The thumb presses and turns a pipette by this part, which covers the head of the plunger's knob and the screw inside it. Measured from the head's underside, the head is 16.6 mm across there, narrows slightly to its top at 4.8 mm, and has a hexagonal recess 11.66 mm across flats and 4.3 mm deep; when fully pressed, the handle's top comes within 2 mm below the underside. It passes on 35 N of thumb force and 50 N mm of torque in 36° clicks, is wiped with 70% ethanol by gloved staff, and goes on by hand without tools or glue, 100,000 times a year.

Thumb force and torque take separate paths. The push goes through the socket's flat floor onto the head's top. The torque goes through a hollow hexagon, 11.5 mm across flats, that stands 3 mm deep in the head's recess.

A bead under the head holds the cap. It closes the mouth to 16.2 mm, so it stretches by 0.4/16.2 = 2.5% as it passes the head. Polypropylene bears that, both here and when the cap is stripped off the mould's core, and ethanol doesn't harm it. The rim reaches 1.2 mm below the head, inside the 2 mm left at full press.

Outside, ten facets give a gloved finger grip, one for each 36° click. The cap is 20 mm across corners and 8.5 mm tall, with a slightly domed top and a rounded edge for the thumb. The hexagon is cored out, which leaves 1.7 mm at the crown.

CAD program (build123d, mm):

```python
"""Button cap. Z runs up from its rim; the underside of the knob's head lies at z = 1.2."""

from build123d import *

DRAFT = 0.55
CAP_D = 20
CAP_HEIGHT = 8.5
FACETS = 10
HEAD_D, HEAD, BEAD, DRIVE, DRIVE_DEPTH = 16.6, (1.2, 6), 0.2, 11.6, 3  # within the cap


def turned(*outline, mode=Mode.ADD):
    """Revolves an outline about the axis; a corner is (diameter, z) or (diameter, z, radius)."""
    face = Face(Wire.make_polygon([(d / 2, 0, z) for d, z, *_ in outline]))
    for d, z, radius in (corner for corner in outline if len(corner) == 3):
        face = face.fillet_2d(radius, [face.vertices().sort_by_distance((d / 2, 0, z))[0]])
    revolve(face, Axis.Z, mode=mode)


with BuildPart() as cap:
    with BuildSketch(Plane.XZ) as dome:
        with BuildLine():
            rim = (CAP_D / 2 + 0.1, CAP_HEIGHT - 1.7)
            Polyline((0, CAP_HEIGHT), (0, 0), (rim[0], 0), rim)
            TangentArc((0, CAP_HEIGHT), rim, tangent=(1, 0))
        make_face()
        fillet(dome.vertices().group_by(Axis.X)[-1].sort_by(Axis.Y)[-1], 2.6)
    revolve(axis=Axis.Z)
    with BuildSketch():
        RegularPolygon(CAP_D / 2, FACETS)
    extrude(amount=CAP_HEIGHT + 1, taper=1, mode=Mode.INTERSECT)
    # socket for the knob's head, with a bead that snaps under it
    turned((0, 0), (HEAD_D + 0.2, 0), (HEAD_D - 2 * BEAD, 0.7), (HEAD_D - 2 * BEAD, HEAD[0] - BEAD), (HEAD_D, HEAD[0]), (HEAD_D - 0.42, HEAD[1]), (0, HEAD[1]), mode=Mode.SUBTRACT)
    with BuildSketch(Plane.XY.offset(HEAD[1] - DRIVE_DEPTH)):  # hollow hexagon that drives the knob
        RegularPolygon(DRIVE / 2 - 0.04, 6, major_radius=False)
    extrude(amount=DRIVE_DEPTH + 1, taper=-DRAFT)
    turned((0, 0), (9.8, 0), (9.4, CAP_HEIGHT - 2.1, 0.5), (0, CAP_HEIGHT - 1.7), mode=Mode.SUBTRACT)

result = cap.part
```
